- Carries the forearm's roll reducer on the front of a robot's elbow, and shields it.
- Datum: the reducer's fixed face, on the roll axis; forward is positive.
- Reducer: fixed ring Ø86 with eight M5 threads on Ø74, the first at 22.5°. A Ø110 flange turns between 28 and 44 mm. A Ø38 shaft spins through the middle and runs on backward.
- The reducer's screws are reached from behind, through the elbow.
- Elbow: flat front at −8 mm with a Ø88 H7 bore; its face can be drilled outside that bore.
- Forearm: Ø120, its rear face turns at 44 mm.
- Loads: 54 N m peak about the axis, about 50 N m of bending from weight.
- The roll axis needs a zero mark for a 5 mm key.
- 400 a year.

Everything here is round and must run true to one axis, so the neck is turned from 6061-T6 in two chuckings.

A Ø87.96 spigot, 4 mm long, centres it in the elbow. A Ø86 seat 5 mm deep centres the reducer. The eight M5 screws come from behind through a 12 mm floor.

Eight M6 screws on Ø100 hold the neck to the elbow. They go in from the front, before the reducer, with their heads outside its ring. At 9 kN each, friction holds 8 × 9,000 × 0.15 × 0.05 = 540 N m, ten times the drive's peak.

The skirt in front carries no load. It is Ø120 to match the forearm and bored Ø112, which leaves 1 mm round the turning flange and a 4 mm wall. It ends 1 mm short of the forearm. A slot 5 mm wide and 2 mm deep in its edge takes the zero key.

The model, in FreeCAD:

```python
"""Roll neck. x runs forward along the roll axis, and the reducer's fixed face, the datum, lies at x = 286."""

import FreeCAD as App
import Part
from FreeCAD import Vector
import math

CLEARANCE = {3: 3.4, 4: 4.5, 5: 5.5, 6: 6.6, 8: 9, 10: 11, 12: 13.5}
LEAD_IN = 0.5
PLAY = 0.04
ZERO_KEY = 5


def clear(into, level, at, m, depth):
    """Clearance holes along x, at (y, z) points."""
    return [Part.makeCylinder(CLEARANCE[m] / 2, depth, Vector(level, y, z), into) for y, z in at]


def sunk(into, level, at, d, depth):
    """Blind holes along y, at (x, z) points, that end in the drill's point."""
    r = d / 2
    holes = []
    for x, z in at:
        mouth = Vector(x, level, z)
        drill = Part.makeCylinder(r, depth, mouth, into)
        point = Part.makeCone(r, 0, r * math.tan(math.radians(31)), mouth + into * depth, into)
        holes.append(drill.fuse(point))
    return holes


def polar(r, angle):
    return (r * math.cos(math.radians(angle)), r * math.sin(math.radians(angle)))


def ring(pcd, count, start=0):
    return [polar(pcd / 2, start + 360 * k / count) for k in range(count)]


def turned(profile):
    """Revolves (radius, level) corners about the x axis."""
    points = [Vector(level, r, 0) for r, level in profile]
    face = Part.Face(Part.makePolygon(points + points[:1]))
    return face.revolve(Vector(0, 0, 0), Vector(1, 0, 0), 360)


def steps(*rounds):
    """A stepped profile from (diameter, from, to) rounds."""
    return [(d / 2, level) for d, start, end in rounds for level in (start, end)]


def key_slot(level, start, end, depth):
    """One half of an axis's zero mark."""
    # stands 1 mm proud of the surface
    slot = Part.makeBox(end - start, depth + 1, ZERO_KEY, Vector(start, level - depth, -ZERO_KEY / 2))
    return slot.makeFillet(2, [e for e in slot.Edges if e.BoundBox.YLength > 1])


ROLL_WAVE_OD = 110
ROLL_WAVE_OUT = 86
ROLL_WAVE_OUT_HOLES = ring(74, 8, 22.5)
ROLL_SHAFT = 38
ELBOW_FRONT = 278
NECK_D, NECK_END, NECK_SPIGOT, NECK_FLOOR = 120, 329, 88, 291
NECK_SCREWS = [polar(50, sign * a) for a in (25, 60, 120, 155) for sign in (1, -1)]
ROLL_X = NECK_FLOOR - 5  # the fixed face of the roll reducer
NECK_REAR = ELBOW_FRONT - 4
NECK_OUTSIDE = [(NECK_SPIGOT / 2 - 0.6, NECK_REAR),
                *steps((NECK_SPIGOT - PLAY, NECK_REAR + 0.6, ELBOW_FRONT), (NECK_D, ELBOW_FRONT, NECK_END))]
NECK_INSIDE = [*steps((ROLL_WAVE_OD + 2, NECK_END, NECK_FLOOR)), (ROLL_WAVE_OUT / 2 + LEAD_IN, NECK_FLOOR),
               *steps((ROLL_WAVE_OUT, NECK_FLOOR - LEAD_IN, ROLL_X), (ROLL_SHAFT + 8, ROLL_X, NECK_REAR))]
NECK_HOLES = [*clear(Vector(-1, 0, 0), NECK_FLOOR, NECK_SCREWS, 6, NECK_FLOOR - ELBOW_FRONT),
              *clear(Vector(1, 0, 0), NECK_REAR, ROLL_WAVE_OUT_HOLES, 5, ROLL_X - NECK_REAR),
              *sunk(Vector(0, 1, 0), -NECK_D / 2, [(293, 2), (322, 3), (322, -8)], 4, 1.5)]  # three blind marks
NECK_ZERO = key_slot(NECK_D / 2, NECK_END - 12, NECK_END + 5, 2)

neck = turned(NECK_OUTSIDE + NECK_INSIDE)
neck = neck.cut(NECK_HOLES + [NECK_ZERO])

result = neck
Part.show(result)
```
